The filter-plate carriage of a bench filter press runs on two rails, with one bar over each. We need 80 bars a year, two per machine, and one design must serve both sides.

Measure from the bar's middle, on the rail's centreline, at the top of its sliders. Two plastic sliders, 20 mm wide and 36 mm long, sit 25 mm in front and behind. An M3 screw stands 5.5 mm out of each. Two 8 mm shoulder posts with M6 threads 11 mm long stand 3 mm inboard, 42 mm in front and behind, with their shoulders 12 mm up. Each carries a 16 mm spring seat.

The drive yoke lies against the bar 11 mm inboard. Its two M3 screws are 6 mm up, 17 and 33 mm forward, and reach 6 mm past the yoke. It pushes the carriage with 32 N.

Each seat takes up to 17 N from its spring, or 36 N if the head descends with no nest below. Expect splashes of water and 70% ethanol.

Two sliders, two posts and a yoke meet in this bar, so the position of its holes matters more than its strength. At 80 a year I mill it from 6061-T6 in two set-ups and drill the cross holes in a jig.

It is 22 mm wide, which covers the 20 mm sliders and brings the inner face to the yoke, 11 mm from the rail's centreline. The 16 mm spring seats then end flush with that face. The 12 mm height sets the post shoulders at their level and takes the whole 11 mm of M6 thread. Each post's axis stands over a slider, whose end is 43 mm from the middle, so the spring load goes almost straight down.

The yoke needs two threads, but I put four in the inner face, at 17 and 33 mm either side of the middle. Turned end for end, the same bar then fits the opposite rail. These threads are 7 mm deep for 6 mm of screw.

CAD program (OpenSCAD, mm):

```openscad
// Carriage bar.

$fn = 96;

PITCH = 0.5;  // M3
OUTER_RAIL = 91;
BAR_SLIDER = 25;
YOKE_Y = -25;
STRAP_SCREW = 8;
NEST_W = 110;
BAR_W = 22;
BAR_H = 12;
POST = [88, 42];
eps = 0.01;

// A hole from the origin down along -z, open at the top.
module drill(d, depth) {
    translate([0, 0, -depth])
        cylinder(d = d, h = depth + eps);
}

// A blind thread over its deeper core hole.
module tap(m, depth) {
    drill(m, depth);
    drill(m - PITCH, depth + 3 * PITCH);
}

module chamfered(length, width, height, corner) {
    linear_extrude(height)
        hull() {
            square([length, width - 2 * corner], center = true);
            square([length - 2 * corner, width], center = true);
        }
}

difference() {
    chamfered(BAR_W, NEST_W, BAR_H, 2);

    for (s = [1, -1]) {
        translate([POST[0] - OUTER_RAIL, s * POST[1], BAR_H])
            drill(6, BAR_H + eps);

        translate([0, s * BAR_SLIDER, 0])
            rotate([180, 0, 0])
                tap(3, 6.5);
    }

    for (end = [YOKE_Y, -YOKE_Y], y = [STRAP_SCREW, -STRAP_SCREW])
        translate([-BAR_W / 2, end + y, BAR_H / 2])
            rotate([0, -90, 0])
                tap(3, 7);
}
```
